- Outer wall of a gantry's welded end housing. It also carries the swinging belt drive.
- Datum: y rearward from the beam's front face, z up from the table ledge, in mm.
- Welded edges: rear y 86, top z 400, slope from (−118, 400) to (−195, 330). The lower edge stays near z 160.
- Drive screws, M8: pivot (25, 134), keepers (−68, 322) and (−125, 178). Rack force 600 N along y.
- Motor, 86 square, passes through at (−55, 253). It slides 6 down or 2 up, and swings 6 forward and 4 down. Its plug, 16 wide, stands 11 above it.
- Axle spacers, 12.7 diameter, slide through at (−179, 176) and (72, 176).
- A 6 mm release pin locks at (−102, 320) and parks at (−124, 352) in a bored boss.
- Switch bracket: M6 at (−175, 210).
- 80 a year, painted indoors.

Every feature is a hole or an edge in one plane, so this is a flat laser-cut plate. I use 4.76 mm steel because the whole drive hangs on it and weld nuts sit behind its screw holes.

The pivot lies 26 mm below the lower edge, so a tapered leg reaches down to it, 70 mm wide at the root. The rack's 600 N bends that root with 600 × 26 = 15,600 N mm. The section modulus is 4.76 × 70²/6 = 3,890 mm³, so the stress in the plate's own plane is only 4 MPa.

The motor window is 100 × 102 mm and off centre, with more room ahead and below, where the motor swings and slides. A notch above it passes the plug.

Axle holes are 12.8 mm, so the spacers slide and the axle nut clamps the spacers instead of pulling the housing's walls together. The play is only 0.1 mm, and 0.05 mm of paint all round would take it up, so both holes must be plugged before the housing is painted. The pin's locking hole is 6.2 mm for a close fit. The parking hole is 8.2 mm, since the boss guides the pin there.

The model, in FreeCAD:

```python
"""Outer plate."""

import math
import FreeCAD as App
import Part
from FreeCAD import Vector

GA18 = 1.21
GA11 = 3.04
PLATE = 4.76
CLEAR = {4: 4.5, 5: 5.5, 6: 6.6, 8: 9}  # clearance holes
FOOT = 25.4
STAND_H = 127
RAIL_T = 12.7
RAIL_UNDER = FOOT + STAND_H
RAIL_TOP = RAIL_UNDER + RAIL_T
TOP = 400  # top of the housings
MODULE = 25.4 / 16
RACK, PINION_TEETH = 12.7, 24
PINION_R = MODULE * PINION_TEETH / 2
MESH = RACK - MODULE + PINION_R  # from the rack's back to the pinion's axis
REAR, FRONT, BROW, CHIN = 86, -195, -118, 330  # the slope runs from (BROW, TOP) to (FRONT, CHIN)
OUTER_FOOT = 160
TRACK_D = 22
TRACK_PLAY = 0.02
AXLE_Y, AXLE_Z = (-179, 72), RAIL_TOP + TRACK_D / 2 + TRACK_PLAY
SPACER_HOLE = 12.8
BRACKET_BOLT = (-175, 210)
PIN_PARK, PIN_HOLE = (-124, 352), 6.2
CENTRES = 130.4
NEMA34 = dict(side=86, length=80, holes=69.6, hole=6.5, pilot=73, boss=2, shaft=14, reach=37, flange=9, rear=20, corner=6, pocket=7)
PLUG_W = 16
PLUG_OUT = 11
LOCKED = 2.8
PIVOT_HOLE = 8.2
X_PINION = (-55, RAIL_UNDER - MESH)  # y, z
X_PIVOT = (80, 12)
X_KEEPERS = [(-13, 200), (-70, 56)]
X_LOCK = (-38, 204)
MOTOR_WINDOW = (-54, 46, -54, 48)  # round the motor, with room to swing


def polar(r, angle, centre=(0, 0)):
    return centre[0] + r * math.cos(math.radians(angle)), centre[1] + r * math.sin(math.radians(angle))


def turned(point, centre, angle):
    dx, dy = point[0] - centre[0], point[1] - centre[1]
    return polar(math.hypot(dx, dy), math.degrees(math.atan2(dy, dx)) + angle, centre)


def shifted(point, by):
    return point[0] + by[0], point[1] + by[1]


def outline(points, radius):
    """A polygon with rounded corners; a third number in a point is that corner's own radius."""
    corners = [Vector(0, p[0], p[1]) for p in points]
    arcs = []
    for i, p in enumerate(points):
        r = p[2] if len(p) > 2 else radius
        corner = corners[i]
        back = (corners[i - 1] - corner).normalize()
        ahead = (corners[(i + 1) % len(corners)] - corner).normalize()
        half = back.getAngle(ahead) / 2
        reach = r / math.tan(half)
        middle = corner + (back + ahead).normalize() * (r / math.sin(half) - r)
        arcs.append((corner + back * reach, middle, corner + ahead * reach))
    edges = []
    for arc, following in zip(arcs, arcs[1:] + arcs[:1]):
        edges.append(Part.Arc(*arc).toShape())
        edges.append(Part.LineSegment(arc[2], following[0]).toShape())
    return Part.Face(Part.Wire(edges))


def box(x0, x1, y0, y1, radius):
    return outline([(x0, y0), (x1, y0), (x1, y1), (x0, y1)], radius)


def hole(point, diameter):
    return Part.makeCylinder(diameter / 2, PLATE, Vector(0, *point), Vector(1, 0, 0))


(y, z), motor = shifted(X_PIVOT, X_PINION), shifted((0, CENTRES), X_PINION)
through = Vector(PLATE, 0, 0)
plate = outline([(REAR, OUTER_FOOT), (REAR, TOP), (BROW, TOP), (FRONT, CHIN, GA18), (FRONT, OUTER_FOOT),
                 (y - 35, OUTER_FOOT), (y - 14, z - 15), (y + 14, z - 15), (y + 35, OUTER_FOOT)], 2 * GA11).extrude(through)

window = box(*MOTOR_WINDOW, 6).extrude(through)
plug = box(-PLUG_W - 4, PLUG_W - 4, 0, NEMA34["side"] / 2 + PLUG_OUT + 4, 3).extrude(through)  # lets the motor's plug pass
plate = plate.cut(window.fuse(plug).removeSplitter().translated(Vector(0, *motor)))

holes = [hole(p, PIVOT_HOLE) for p in [(y, z), PIN_PARK] + [shifted(keeper, X_PINION) for keeper in X_KEEPERS]]
holes += [hole((a, AXLE_Z), SPACER_HOLE) for a in AXLE_Y]
holes.append(hole(shifted(turned(X_LOCK, X_PIVOT, LOCKED), X_PINION), PIN_HOLE))  # where the release pin locks the drive out of mesh
holes.append(hole(BRACKET_BOLT, CLEAR[6]))
plate = plate.cut(holes)

result = plate.removeSplitter()
Part.show(result)
```
